A hollow screw presses a small polymer seal onto the floor of a port. This part carries the thrust from screw to seal and holds the capillary that runs through both.

All distances are from the port's floor:
- Port: pilot of 1.65 mm, entered through a 40° cone.
- Seal: head 1.5 mm across, with a 120° conical back that starts at 0.3 mm; skirt 1 mm across, ending at 1.4 mm. It must stay in the part when the line is pulled out.
- Capillary: 0.794 mm across from 1.6 mm on. Hold it against 110 N.
- Screw: counterbore 2.5 mm across, open at 6.5 mm, floor at 8.8 mm, with a 1.2 mm bore beyond.
- Thrust: 390 N at most, usually 280 N. The turning screw may drag with 25 N mm at 280 N.
- 5 to 90 °C, solvent splashes.
- 20,000 a year.

Turned 316, drilled from both ends, then swaged onto seal and capillary. The stem is 1.57 mm across, 0.04 mm a side inside the pilot. A collar of 2.4 × 1.5 mm takes the screw's push.

The mouth is coned to cup the seal's head. Behind it the swaged rim closes to 0.91 mm and sinks 0.045 mm into the skirt, which locks the seal in. The stem closes to 0.791 mm on the capillary, with a crimp ring 0.06 mm deep just behind the pocket. The grip should hold about 400 N, to be tested.

The ring is the weakest section, 1.45 mm over 0.791 mm: 390/1.16 = 336 MPa. Annealed bar would yield, so the bar is cold-drawn.

The collar bears on a ring from 1.2 to 2.1 mm. A PTFE dry film there, at a friction of about 0.08, drags with 280 × 0.08 × 0.85 = 19 N mm.

The part in CadQuery (millimetres):

```python
"""Thrust sleeve. As crimped: mouth and pocket closed onto the seal's skirt, ring and stem onto the capillary.

z = 0 is the mouth, 0.3 mm from the port's floor; +z points to the screw.
"""

from math import radians, tan
import cadquery as cq

TUBE_D = 0.794
SEAL_D = 1.5
SKIRT_D = 1
CUP = tan(radians(30)) / 2  # depth of the head's coned back for each millimetre across
SQUEEZE = 0.01  # as crimped, of the sleeve into the skirt, on each side
SLEEVE_D = 1.57
CRIMP_AT, CRIMP_W, CRIMP_DEPTH = 1.7, 0.4, 0.06
POCKET_D, POCKET_L = SKIRT_D - 2 * SQUEEZE, CRIMP_AT - CRIMP_W / 2
BEAD_D, BEAD_TO = 0.91, 0.7  # the swaged mouth sinks into the skirt and locks the seal in
SLEEVE_L, SLEEVE_BORE, COLLAR_D, COLLAR_L = 8.5, 0.85, 2.4, 1.5
STEM_L = SLEEVE_L - COLLAR_L
GRIP_D = TUBE_D - 0.003  # swaged to a set force, under which the hard tube stays elastic and keeps its bore
EDGE = 0.15


def half_section(*points):
    """A half section through the axis, from (diameter, z) corners."""
    return cq.Workplane("XZ").polyline([(d / 2, z) for d, z in points]).close()


sleeve = half_section(
    (SEAL_D, 0), (SLEEVE_D, 0), (SLEEVE_D, STEM_L), (COLLAR_D, STEM_L), (COLLAR_D, SLEEVE_L),
    (SLEEVE_BORE + 2 * EDGE, SLEEVE_L), (SLEEVE_BORE, SLEEVE_L - 2 * EDGE * CUP), (SLEEVE_BORE, STEM_L),
    (GRIP_D, STEM_L), (GRIP_D, POCKET_L), (POCKET_D, POCKET_L), (POCKET_D, BEAD_TO), (BEAD_D, BEAD_TO),
    (BEAD_D, CUP * (SEAL_D - BEAD_D))).revolve(360, (0, 0, 0), (0, 1, 0))
sleeve = sleeve.edges("%CIRCLE").edges(cq.selectors.RadiusNthSelector(-1)).chamfer(EDGE)

crimp = half_section(
    (SLEEVE_D, CRIMP_AT - CRIMP_W / 2),
    (SLEEVE_D, CRIMP_AT + CRIMP_W / 2),
    (SLEEVE_D - 2 * CRIMP_DEPTH, CRIMP_AT + CRIMP_W / 2 - CRIMP_DEPTH),
    (SLEEVE_D - 2 * CRIMP_DEPTH, CRIMP_AT - CRIMP_W / 2 + CRIMP_DEPTH),
).revolve(360, (0, 0, 0), (0, 1, 0))

result = sleeve.cut(crimp)
```
